- Joins the main gear of an unmanned helicopter to a one-way clutch, so that the rotor can overrun a stopped motor.
- Datum: the underside of the gear's web, z = 0, on the mast's axis.
- The gear is acetal. Its web is 7 mm thick with a 36 mm centre hole and six 3.4 mm holes on a 22 mm radius. Below the web is a recess 100 mm across.
- The clutch is a thin drawn cup, 26 mm outside and 26 mm long, from z = −6 to 20. It must be pressed in and needs a stiff wall round it.
- Fixed parts begin at z = −9.5; a 25 mm flange on the clutch's sleeve begins at z = 20.
- It carries 15 N m steadily and 20 N m for seconds, at 1,350 rpm.
- The teeth must run true to the clutch.
- Volume: 30 a year.

A drawn cup takes its roundness from the bore it is pressed into. The hub gives it a 25.97 mm bore, 0.03 mm under the cup, with 5 mm of 7075 aluminium around it. It is 25 mm long, so the cup stands out by 0.5 mm at each end and no hub face rubs on a neighbour.

A 35.96 mm spigot centres the gear. Spigot and clutch bore are turned in one chucking, so the teeth run true to the clutch.

The flange under the web is 52 mm across and 5.5 mm thick. Six M3 threads go through it on the gear's 22 mm radius. At peak torque each screw position carries 20,000 / (6 × 22) = 152 N. Threads in the metal flange rather than in the acetal let the gear be changed without wearing them out.

The part in FreeCAD (millimetres):

```python
"""Gear hub. Here z = 0 is the underside of its flange, 5.5 mm below the brief's datum."""

import math
import FreeCAD as App
import Part
from FreeCAD import Vector

UP = Vector(0, 0, 1)
LEAD_IN = 0.4
CLUTCH_PRESS = 0.03
CLUTCH = (20, 26, 26)
LOWER_Z = 197
LOWER_T = 10
SLEEVE_Z = LOWER_Z + LOWER_T
SLEEVE_FOOT = 3.5
CLUTCH_Z = SLEEVE_Z + SLEEVE_FOOT
GEAR_Z = 210
GEAR_W = 20
GEAR_WEB = 7
GEAR_SCREW_R = 22
GEAR_RECESS = (GEAR_W - GEAR_WEB) / 2
GEAR_HUB_D, GEAR_FLANGE_D, GEAR_HUB_L, GEAR_HUB_Z = 36, 52, 25, CLUTCH_Z + 0.5
GEAR_FLANGE_H = GEAR_Z + GEAR_RECESS - GEAR_HUB_Z


def polar(r, angle, z=0):
    return Vector(r * math.cos(math.radians(angle)), r * math.sin(math.radians(angle)), z)


def spun(outer, inner):
    """A turned shape from its outer and inner contours (r, z), both from below."""
    points = [Vector(r, 0, z) for r, z in outer + inner[::-1]]
    face = Part.Face(Part.makePolygon(points + points[:1]))
    return face.revolve(Vector(0, 0, 0), UP, 360)


def barrel(d, z0, z1, edge=LEAD_IN):
    """The contour of a round with both ends chamfered; a negative edge for a bore."""
    return [(d / 2 - edge, z0), (d / 2, z0 + abs(edge)), (d / 2, z1 - abs(edge)), (d / 2 - edge, z1)]


GEAR_SCREWS = [polar(GEAR_SCREW_R, 30 + 60 * k) for k in range(6)]
GEAR_HUB_CONTOURS = (
    [
        *barrel(GEAR_FLANGE_D, 0, GEAR_FLANGE_H),
        ((GEAR_HUB_D - 0.04) / 2, GEAR_FLANGE_H),
        *barrel(GEAR_HUB_D - 0.04, 0, GEAR_HUB_L)[2:],
    ],
    barrel(CLUTCH[1] - CLUTCH_PRESS, 0, GEAR_HUB_L, -LEAD_IN),
)
GEAR_HUB_HOLES = [Part.makeCylinder(3 / 2, GEAR_FLANGE_H, p, UP) for p in GEAR_SCREWS]

hub = spun(*GEAR_HUB_CONTOURS)
hub = hub.cut(GEAR_HUB_HOLES)

result = hub
Part.show(result)
```
